At the front corner of a quilting machine, one upright carries the push buttons, the screen and the end of a guard rail. It hangs on a horizontal arm, an 80 mm square tube welded to its right side. Heights run from the arm's centre line, sideways positions from the post's centre.

- Front: a button panel centred 370 mm up, held by four M4 screws at ±27 mm across and ±74 mm in height. Behind it two contact blocks, together 30 mm wide and 110 mm high, reach 40 mm in.
- Rear: a guard rail's flange on two M8 screws, 20 mm right of centre, 341 and 425 mm up.
- Top: a cap for the screen's stand, welded on, its underside 498 mm up.
- Cables come up from below, out of sight.
- A person leaning on the guard puts 300 N sideways on the rear flange.
- 200 a year.

Cables and contact blocks go inside, so the post is a tube, 80 mm square to match the arm. The load is small: 300 N at 383 mm gives 115 N m, about 2 MPa in this section. The 8 mm wall is there for the screws. M8 and M4 threads are tapped straight into it, with no nuts to hold inside a closed tube.

The tube is 545 mm long, from 47 mm below the arm's centre line up to the cap. The lower end stays open for the cables.

A window 44 × 124 mm with 6 mm corners leaves 7 mm all round the contact blocks. The panel's four threads stand outside it. The front has no holes lower down: nothing would use them, as the cables come up inside the tube.

S235 tube is sawn to length, the window is milled, and the holes are drilled in a jig, which holds their places to each other. The tube must be hot-finished, with outer corners of about 12 mm (drawn as 10), so that the flat reaches 28 mm from the centre. Cold-formed tube of this wall has corners of 16 to 24 mm, and the panel's screws at ±27 mm would miss the flat.

The part in CadQuery (millimetres):

```python
"""Pedestal post. Drawn upright with its lower end on z = 0, 47 mm below the arm's centre line, and its front toward -y; BUTTON_Z, GUARD_TOP and PEDESTAL_Z are heights from the floor."""

import cadquery as cq

SIDE_WALL = 8
SIDE_R = 10
GUARD = (30, 50, 2)
GUARD_X = 1620
GUARD_TOP = 760
FLANGE_BOLT = 42
PEDESTAL = (80, 4)
PEDESTAL_AT = (-1640, 70)
PEDESTAL_Z = (305, 850)
BUTTON_Z = 722
BUTTON_SCREWS = [(x, z) for x in (-27, 27) for z in (-74, 74)]


def bar(w, r, length):
    return cq.Workplane("XY").rect(w, w).extrude(length).edges("|Z").fillet(r)


w, z0 = PEDESTAL[0], PEDESTAL_Z[0]
length = PEDESTAL_Z[1] - z0
post = bar(w, SIDE_R, length).cut(bar(w - 2 * SIDE_WALL, SIDE_R - SIDE_WALL, length))

button = cq.Workplane("XZ", origin=(0, 0, BUTTON_Z - z0))
window = button.rect(44, 124).extrude(w / 2).edges("|Y").fillet(6)
button_screws = button.pushPoints(BUTTON_SCREWS).circle(4 / 2).extrude(w / 2)
flange_bolts = (
    cq.Workplane("XZ")
    .pushPoints([(-GUARD_X - PEDESTAL_AT[0], GUARD_TOP - GUARD[1] / 2 + s * FLANGE_BOLT - z0) for s in (-1, 1)])
    .circle(8 / 2)
    .extrude(-w / 2)
)

result = post.cut(window).cut(button_screws).cut(flange_bolts)
```
